Two of these arches carry a 36 kg drone on its legs, over a cargo box. Dimensions are in mm from the ground and the aircraft's centreline.

- At the top, a saddle 120 wide and a clamp 84 wide grip a level 22 mm round tube with its axis at 337.
- The legs are upright 20 mm tubes at ±165, with their tops at 270. A cross tube ties them near the ground.
- The box between is 300 wide, with its top at 323. Its upper corners are cut off by 37 at 45°.
- A touchdown at 0.5 m/s puts an estimated 1.8 kN up each leg.
- It stands in wet grass and gets knocked in vans. We need 600 a year.

One bent tube avoids welded corners, so I use 22 x 3 mm 6061 with four 45° bends in one plane. The sloping shoulders follow the box's cut corners and clear them by about 2 mm. The bend radius is 40 mm, under twice the diameter, so the tube is bent annealed over a mandrel and hardened afterwards, then anodised.

Each end is bored to 20.2 mm for 30 mm of its length, which leaves the leg 0.1 mm of glue all round. The 0.9 mm wall there sees 30 MPa at 1.8 kN.

The weak place is the saddle's edge, 105 mm inside the leg. If the cross tube gives no help, a 1.5 mm wall yields there at about 128 N m, or 1.2 kN a leg. It would therefore miss the 0.5 m/s landing and allow about 0.33 m/s. A thicker wall costs mass on every flight, but the landing comes first, so the wall is 3 mm. The tube then yields at 208 N m, or 2.0 kN a leg, for about 90 g more an arch. It is also stiffer, but 9 kg a leg, landing at 0.5 m/s with only that tube to give, brings 1.9 kN.

CAD program (CadQuery, mm):

```python
"""Hoop."""

import math

import cadquery as cq

SKID_X = 165
GEAR_D = 20
GEAR_SEAT = GEAR_D + 0.2  # room for the tube's tolerance and the glue
HOOP_D, HOOP_WALL, HOOP_FOOT, HOOP_KNEE, HOOP_Z = 22, 3, 240, 290, 337  # the wall takes a landing at 0.5 m/s
HOOP_R = 40  # as tight as the tube bends
LEG = (26, 270)


def hoop_path():
    top_x = SKID_X - HOOP_Z + HOOP_KNEE
    t = HOOP_R * math.tan(math.radians(22.5))  # from a 45 degree corner to the ends of its bend
    d = t * math.sqrt(0.5)
    return (
        cq.Workplane("XZ")
        .moveTo(SKID_X, HOOP_FOOT)
        .lineTo(SKID_X, HOOP_KNEE - t)
        .tangentArcPoint((SKID_X - d, HOOP_KNEE + d), relative=False)
        .lineTo(top_x + d, HOOP_Z - d)
        .tangentArcPoint((top_x - t, HOOP_Z), relative=False)
        .lineTo(-top_x + t, HOOP_Z)
        .tangentArcPoint((-top_x - d, HOOP_Z - d), relative=False)
        .lineTo(-SKID_X + d, HOOP_KNEE + d)
        .tangentArcPoint((-SKID_X, HOOP_KNEE - t), relative=False)
        .lineTo(-SKID_X, HOOP_FOOT)
    )


def bent_hoop():
    return (
        cq.Workplane("XY", origin=(SKID_X, 0, HOOP_FOOT))
        .circle(HOOP_D / 2)
        .circle(HOOP_D / 2 - HOOP_WALL)
        .sweep(hoop_path())
    )


seats = (
    cq.Workplane("XY", origin=(0, 0, HOOP_FOOT))
    .pushPoints([(s * SKID_X, 0) for s in (1, -1)])
    .circle(GEAR_SEAT / 2)
    .extrude(LEG[1] - HOOP_FOOT)
)

result = bent_hoop().cut(seats)
```
